A walking toy's left foot needs a frame that joins its rollers to the leg. Measure from the floor under the ankle: x outward, y back, z up, in mm. Two 3 mm pins, 22 long, must sit without play at (y 0, z 45) and (y 9, z 39.5). The first turns in the leg's bearings, which start 7.2 either side of the middle. The second carries a link that keeps the foot level: its hub, 7.6 across and 9.4 wide, comes in from above and sits on the middle of the pin. Two 13 mm rollers turn on 2 mm axles, 14 long, at y = -43 and 31, z = 6.5. A pawl on 2 mm pivots lies 10 behind each axle and may lift by 20 degrees only. A sole plate closes the frame from below at z = 0.8. A cover sits on top at z = 11, and its 5.4 mm screw bosses reach down to z = 7 at (±15.5, -8) and (±14, 26). The other foot moves beyond x = -28, the toy's middle plane. The leg pushes with about 10 N at the ankle. Yearly need: 60,000.

Play at the ankle would let the whole toy lean, so the pins are pressed into holes of 2.97 mm. They pass through both walls of a hollow post about 14 mm wide, which grips each pin at two places far apart and leaves 0.2 mm to the leg's bearings on each side. The post is open above, and the link hangs inside it with 0.5 mm on each side.

The frame is injection moulded in ABS with 1.8 mm walls. The tool opens up and down, and only the ankle holes need a slide on each side.

Axles and pawl pivots lie in slots 2.16 mm wide that are open below. Rollers and pawls therefore drop in loose, and the sole plate shuts them in. The rear edge of an opening in the deck stops the heel pawl, and a cross rib stops the toe pawl.

Holes of 5.7 mm let the cover's bosses through. Low ribs on the inner side reach x = -26.6, which leaves 1.4 mm to the limit. Four blocks stand along the outer edge. Solid blocks and ribs would be about 5 and 3.5 mm thick with the wall behind them instead of 1.8, so they would sink and cool slowly. The frame's hollow is therefore widened from below into each block and rib, through the wall behind it, so that only an outer wall of 1.8 mm remains. A separate core with 1.8 mm on both sides would not fit: the ribs are thinner than two such walls. Blocks and ribs start 18 mm from the foot's middle, well inside the frame. If the blocks started at the wall, their drafted inner ends would lean away from it, and the hollow would break out between them. The sole plate does not reach under these pockets, which stay open below, by 3.4 x 3.6 mm at most.

The model, in build123d:

```python
"""Left foot frame."""

import cmath
import functools
import math
from build123d import *

SIDE = Plane.YZ  # outlines in y and z, heights toward the robot's left
PLAN = Plane.XY
WALL = 1.8
DRAFT = 1.0
RIB_DRAFT = 0.65
SHELL_DRAFT = 2.0
REACH = 20  # rooms run this far past the parting
BOSS_D = 5.4
ANKLE_Z = 45
ROD_D = 3
LINK_OFFSET = (9, -5.5)
ANKLE_PIN_GRIP = 0.03  # both pins are tight in the foot, since play there lets the whole toy lean
FOOT_OUTLINE = [(24.5, 48, 14), (25.6, -36, 40), (21, -56, 10)]
FOOT_ROWS = [(-57, -17.5, 17.5, 3.5, 0.72), (-48, -21, 21, 7.5, 0.72), (-38, -23.3, 23.3, 13, 0.72), (-25, -23.6, 23.6, 17, 0.72), (-10, -23.3, 23.3, 19.6, 0.72), (10, -23, 23, 19.6, 0.72), (31, -22, 22, 17, 0.72), (50, -16, 16, 8, 0.72)]
SOLE_Z, DECK_Z = 0.8, 11
INSTEP_OUTLINE = [(8.6, -62), (8.6, -37.5), (14.5, -18, 1.5)]
TOWER_OUTLINE = [(7.3, -5.6, 2), (7.3, 17, 2)]
FOOT_SCREWS = [(-15.5, -8), (15.5, -8), (-14, 26), (14, 26)]
ROLLERS_Y, ROLLER_R, AXLE_D, PAWL_Y = [-43, 31], 6.5, 2, 10
CHEEKS = (4.9, 6.9)
PAWL_STOP_Y = PAWL_Y + 0.03


def tan(angle):
    return math.tan(math.radians(angle))


def polar(radius, angle):
    return radius * math.cos(math.radians(angle)), radius * math.sin(math.radians(angle))


def rect(u0, u1, v0, v1, radius=0):
    return [(u0, v0, radius), (u1, v0, radius), (u1, v1, radius), (u0, v1, radius)]


def flipped(points):
    return [(-p[0], *p[1:]) for p in reversed(points)]


def mirrored(points):
    """A whole outline from its half at positive u."""
    return points + flipped(points)


def corners(points, inset=0.0):
    """The corners of an outline moved in by inset, with radii that fit their sides."""
    ring = [complex(*p[:2]) for p in points]
    turn = math.copysign(1, sum((a.conjugate() * b).imag for a, b in zip(ring, ring[1:] + ring[:1])))
    out = []
    for point, before, here, after in zip(points, ring[-1:] + ring, ring, ring[1:] + ring[:1]):
        a, b = here - before, after - here
        bend = cmath.phase(b / a)
        moved = here + 1j * (a / abs(a) + b / abs(b)) * turn * inset / (1 + math.cos(bend))
        radius = min(point[2], 0.49 * min(abs(a), abs(b)) / math.tan(abs(bend) / 2)) if point[2:] and point[2] else 0
        out.append((moved.real, moved.imag, radius and max(radius - inset * turn * math.copysign(1, bend), 0.15)))
    return out


def sides(points, place):
    """The lines and arcs round a list of corners; place turns (u, v) into a point."""
    ring, turns = [complex(*p[:2]) for p in points], []
    for point, before, here, after in zip(points, ring[-1:] + ring, ring, ring[1:] + ring[:1]):
        a, b, radius = (here - before) / abs(here - before), (after - here) / abs(after - here), point[2]
        half_bend = abs(cmath.phase(b / a)) / 2
        lead = radius * math.tan(half_bend)
        spots = [here - a * lead, here + (b - a) / abs(b - a) * radius * (1 / math.cos(half_bend) - 1), here + b * lead] if radius else [here]
        turns.append([place(s.real, s.imag) for s in spots])
    edges = []
    for turn, following in zip(turns, turns[1:] + turns[:1]):
        edges += [Edge.make_three_point_arc(*turn)] if turn[1:] else []
        edges.append(Edge.make_line(turn[-1], following[0]))
    return edges


def flank(a, b, on):
    """The plane or cone between two edges of a drafted outline."""
    if a.geom_type == GeomType.LINE:
        return Face(Wire.make_polygon([a @ 0, a @ 1, b @ 1, b @ 0]))
    if (b.arc_center - a.arc_center).cross(on.z_dir).length > 1e-6:
        return Face.make_surface_from_curves(a, b)
    return Face.revolve(Edge.make_line(a @ 0, b @ 0), math.degrees(a.length / a.radius), Axis(a.arc_center, (a @ 0 - a.arc_center).cross(a % 0)))


def stack(points, levels, on=PLAN):
    """An outline carried through levels (height, inset)."""
    rings = [sides(corners(points, inset), lambda u, v: on.from_local_coords((u, v, h))) for h, inset in levels]
    flanks = [flank(a, b, on) for lower, upper in zip(rings, rings[1:]) for a, b in zip(lower, upper)]
    return Solid(Shell([Face(Wire(rings[0])), Face(Wire(rings[-1])), *flanks]))


def pad(points, h0, h1, on=PLAN, draft=DRAFT, inset=0.0, edge=0.0, past=0.0):
    """An outline, true at h0, extruded with draft to h1, where edge chamfers it; it runs on behind h0 by past."""
    way, rise = math.copysign(1, h1 - h0), abs(h1 - h0) - edge
    levels = [(h0 - way * past, inset - past * tan(draft)), (h0 + way * rise, inset + rise * tan(draft))]
    if not draft and not edge:
        return Solid.extrude(Face(Wire(sides(corners(points, inset), lambda u, v: on.from_local_coords((u, v, levels[0][0]))))), on.z_dir * (h1 - levels[0][0]))
    return stack(points, levels + [(h1, levels[1][1] + edge)] * bool(edge), on)


def turned(profile, on=PLAN, at=(0, 0), inset=0.0, start=0, angle=360):
    """A profile (radius, height) revolved about the normal of a plane."""
    points = [(r if given[0] else 0, h, radius) for given, (r, h, radius) in zip(profile, corners(profile, inset))]
    face = Face(Wire(sides(points, lambda r, h: on.from_local_coords((at[0] + polar(r, start)[0], at[1] + polar(r, start)[1], h)))))
    return Solid.revolve(face, angle, Axis(on.from_local_coords((*at, 0)), on.z_dir))


def peg(at, d, h0, h1, on=PLAN, draft=DRAFT, edge=0.0, bore=0.0):
    """A round peg or tube, d across at h0, drafted toward h1, where edge rounds it."""
    return turned([(bore / 2, h0), (d / 2, h0), (d / 2 - abs(h1 - h0) * tan(draft), h1, edge), (bore / 2, h1)], on, at, start=37)


def hole(at, d, h0, h1, on=PLAN):
    return peg(at, d, h0, h1, on, draft=0)


def block(x0, x1, y0, y1, z0, z1):
    return pad(rect(x0, x1, y0, y1), z0, z1, draft=0)


def common(a, b):
    return a.solid().intersect(b.solid()).solid()


def within(room, features):
    """Bosses, ribs and reliefs that don't touch each other, cut back to a room."""
    return Compound(features).cut(block(-300, 300, -300, 300, -300, 300).cut(room)).solids()


def united(first, *others, less=()):
    with BuildPart() as part:
        add(first)
        for other in others:
            add(other)
        for other in less:
            add(other, mode=Mode.SUBTRACT)
    return part.part


def row_at(rows, v):
    """The row at v, on curves that pass through the given rows and never overshoot them."""
    rates = [[(q - p) / (b[0] - a[0]) for p, q in zip(a, b)] for a, b in zip(rows, rows[1:])]
    slopes = [rates[0], *([2 * p * q / (p + q) if p * q > 0 else 0 for p, q in zip(a, b)] for a, b in zip(rates, rates[1:])), rates[-1]]
    k = min(max(sum(r[0] <= v for r in rows) - 1, 0), len(rows) - 2)
    step = rows[k + 1][0] - rows[k][0]
    t = (v - rows[k][0]) / step
    return [(1 + 2 * t) * (1 - t) ** 2 * a + t * (1 - t) ** 2 * step * p + t * t * (3 - 2 * t) * b + t * t * (t - 1) * step * q for a, b, p, q in zip(rows[k], rows[k + 1], slopes[k], slopes[k + 1])]


def arch(row, side, on, skirt=0.0):
    """One section of a half shell: drafted from the parting, rounded over the crown."""
    v, u0, u1, height, full = row
    spot = lambda u, h: on.from_local_coords((u, v, side * h))
    middle, lean = (u0 + u1) / 2, full * height * tan(SHELL_DRAFT)
    shoulder = full * ((u1 - u0) / 2 - lean)
    edges = [Edge.make_bezier(spot(u1, 0), spot(u1 - lean, full * height), spot(middle + shoulder, height), spot(middle, height)),
             Edge.make_bezier(spot(middle, height), spot(middle - shoulder, height), spot(u0 + lean, full * height), spot(u0, 0))]
    base = [spot(u0, 0), *([spot(u0, -skirt), spot(u1, -skirt)] if skirt else []), spot(u1, 0)]
    return Wire(edges + [Edge.make_line(a, b) for a, b in zip(base, base[1:])])


def hull(rows, side, on, wall=0.0):
    """A sculpted half body lofted through rows; with a wall, the room inside it; with a negative one, the skin of a relief."""
    count, length, arches = 2 * len(rows), rows[-1][0] - rows[0][0], []
    for k in range(count + 1):
        v = rows[0][0] + length * k / count
        row, ahead, behind = row_at(rows, v), row_at(rows, v + 1), row_at(rows, v - 1)
        walls = [wall * math.hypot(1, (ahead[i] - behind[i]) / 2) for i in (1, 2, 3)]
        arches.append(arch((v, row[1] + walls[0], row[2] - walls[1], row[3] - walls[2], row[4]), side, on, REACH * (wall > 0)))
    return Solid.make_loft(arches)


DECK = PLAN.offset(DECK_Z)


@functools.cache
def frame_body(wall=0.0):
    deck = pad(mirrored(FOOT_OUTLINE), SOLE_Z, DECK_Z - wall, draft=5, inset=wall, edge=1, past=wall)
    instep = common(common(hull(FOOT_ROWS, 1, DECK, wall + 0.2), pad(mirrored(FOOT_OUTLINE), -3, 30, DECK, 6, 1.9 + wall)), pad(mirrored(INSTEP_OUTLINE), -4, 30, DECK, inset=wall - 0.05))
    return united(deck, instep, pad(mirrored(TOWER_OUTLINE), DECK_Z - 4, ANKLE_Z + 4.5 + (wall > 1) - wall * (wall < 1), draft=RIB_DRAFT, inset=wall - 0.1))


def tower_holes(x0, x1):
    return [hole((y, ANKLE_Z + z), ROD_D - ANKLE_PIN_GRIP, x0, x1, SIDE) for y, z in ((0, 0), LINK_OFFSET)]


@functools.cache
def make_left_foot_frame():
    r = AXLE_D / 2 + 0.08
    blocks = [(rect(*across, y, y + 7, 1.5), draft) for across, draft in (((18, 28.3), 7), ((-26.6, -18), 4)) for y in (-30, -16, -2, 12)]  # outriggers, and low ribs on the inner side; they start well inside the wall
    with BuildPart() as part:
        add(frame_body())
        add(within(hull(FOOT_ROWS, 1, DECK, -0.7), [pad(rect(-half, half, y - 0.8, y + 0.8), 25, 8, DECK, -3) for y, half in ((-35, 6.5), (-31, 8))] + [pad(rect(-2, 2, -28, -20, 1), 25, 8, DECK, -3)]))
        add([pad(outline, SOLE_Z, DECK_Z - 0.8, draft=draft, edge=0.8) for outline, draft in blocks])
        add(frame_body(WALL), mode=Mode.SUBTRACT)
        add([pad(outline, SOLE_Z, DECK_Z - 0.8 - WALL, draft=draft, inset=WALL, past=1) for outline, draft in blocks], mode=Mode.SUBTRACT)  # widens the hollow into them, so that they don't sink
        add(pad(rect(-CHEEKS[0], CHEEKS[0], ROLLERS_Y[1] - 7.5, ROLLERS_Y[1] + PAWL_STOP_Y), DECK_Z - 3, DECK_Z + 1, draft=0), mode=Mode.SUBTRACT)  # its rear edge stops the heel pawl
        add(within(frame_body(WALL / 2), [pad(rect(-CHEEKS[0] - 0.5, CHEEKS[0] + 0.5, ROLLERS_Y[0] + PAWL_STOP_Y, ROLLERS_Y[0] + PAWL_STOP_Y + 1.2), DECK_Z - WALL, 32, draft=-RIB_DRAFT)]))  # stops the toe pawl
        for y in ROLLERS_Y:  # cheeks with slots for axle and pawl
            add(within(frame_body(WALL / 2), [pad(rect(s * (CHEEKS[0] + 0.1), s * x, at - 2.3, at + 2.3), SOLE_Z + 1.7, 32, draft=-RIB_DRAFT) for s in (1, -1) for at, x in ((y, 8.1), (y + PAWL_Y, 10.2 if y < 0 else 8.1))]))
            add([pad([(at - r - 0.05, 2), (at + r + 0.05, 2), (at + r, ROLLER_R + AXLE_D / 2 + 0.02, 1), (at - r, ROLLER_R + AXLE_D / 2 + 0.02, 1)], -CHEEKS[1] - 0.25, CHEEKS[1] + 0.25, SIDE, 0) for at in (y, y + PAWL_Y)], mode=Mode.SUBTRACT)
        add([hole(at, BOSS_D + 0.3, DECK_Z - 3, DECK_Z + 1) for at in FOOT_SCREWS] + tower_holes(-9, 9), mode=Mode.SUBTRACT)
    return part.part


result = make_left_foot_frame()
```
